The top of our robot base needs a removable lid over its service opening. It lies in a recess in a plastic shell, flush with the shell's top, and also carries the operator panel. Customers see it first, and 300 are needed a year.

Zero is the recess's middle at the shell's top, with x toward the tail. The recess is 599 x 519 mm at the top, 581 x 501 at its floor and 11 mm deep, and must drain around the lid. On its floor lies a foam seal, 550 x 372 mm inside and 8 mm wide, that should be squeezed to 5 mm. Four posts with M5 threads stand at 437 x 417 mm; their height will follow your part. Mounts 30 mm in diameter come up at 525 x 430 mm and carry the payload themselves. The panel, 175 x 205 mm, sits at x = −196.5 with M5 screws at y = ±95, and its switches hang down within x −270 to −146, y ±75. Allow 200 N from a hand.

Recess depth less seal gives the thickness: 11 − 5 = 6 mm. A flat 6061-T6 plate, milled to shape and powder coated white, stays flat on four screws and takes threads for the panel.

It measures 577 x 498 mm, which leaves a gutter 10.5 to 11 mm wide at the top for spills. The upper edge is rounded to 5 mm. Taken as a beam between the posts, a 200 N push at the middle gives 200 · 437 / 4 / (498 · 6² / 6) = 7 MPa.

Countersunk M5 screws sit flush, with about 3 mm of plate under their heads. The 33 mm holes clear the mounts by 1.5 mm, so payload never reaches the lid. The panel's two M5 threads use the full 6 mm.

Below the panel is a 140 x 160 mm window, from x = −272.5 to −132.5. It clears the switches, ends 2.5 mm inside the seal and stays hidden under the panel's rim. The strip that it leaves at the lid's end, 16 mm wide, is the weakest spot. With all 200 N on its middle, its ends taken as hinged and 14 mm counted because of the rounded edge, it sees 200 · 160 / 4 / (14 · 6² / 6) = 95 MPa, well under the 240 MPa at which the alloy yields.

The model, in build123d:

```python
"""Deck."""

from build123d import *

MID = 23  # the recess's middle, in x from the robot's own origin; PANEL_X counts from there too
DECK_L, DECK_W, DECK_R, DECK_T, DECK_EDGE = 577, 498, 12, 6, 5
DECK_SCREW_X, DECK_SCREW_Y = 437, 417
BOSS_X = 525
BOSS_Y = 430
BOSS_HOLE = 33
DECK_WINDOW_L, DECK_WINDOW_W, DECK_WINDOW_X, DECK_WINDOW_R = 140, 160, -6, 6  # under the panel
PANEL_X = -173.5
PANEL_SCREW_Y = 190
CLEAR = {3: 3.4, 4: 4.5, 5: 5.5, 6: 6.6, 8: 9, 10: 11}
SINK_D = 11.2  # head of ISO 10642 M5
SIDES = (1, -1)


def grid(dx, dy, x=0, y=0):
    return [(x + i * dx / 2, y + j * dy / 2) for i in SIDES for j in SIDES]


BOSSES, DECK_SCREWS, PANEL_SCREWS = grid(BOSS_X, BOSS_Y), grid(DECK_SCREW_X, DECK_SCREW_Y), [(0, s * PANEL_SCREW_Y / 2) for s in SIDES]

with BuildPart() as deck:
    with BuildSketch():
        RectangleRounded(DECK_L, DECK_W, DECK_R)
    extrude(amount=-DECK_T)
    fillet(deck.edges().group_by(Axis.Z)[-1], DECK_EDGE)
    with Locations(BOSSES):
        Hole(BOSS_HOLE / 2)
    with Locations(DECK_SCREWS):
        CounterSinkHole(CLEAR[5] / 2, SINK_D / 2, counter_sink_angle=90)
    with Locations((PANEL_X - MID, 0)):
        with Locations(PANEL_SCREWS):
            Hole(5 / 2)
    with BuildSketch():
        with Locations((PANEL_X - MID + DECK_WINDOW_X, 0)):
            RectangleRounded(DECK_WINDOW_L, DECK_WINDOW_W, DECK_WINDOW_R)
    extrude(amount=-DECK_T, mode=Mode.SUBTRACT)

result = deck.part
```
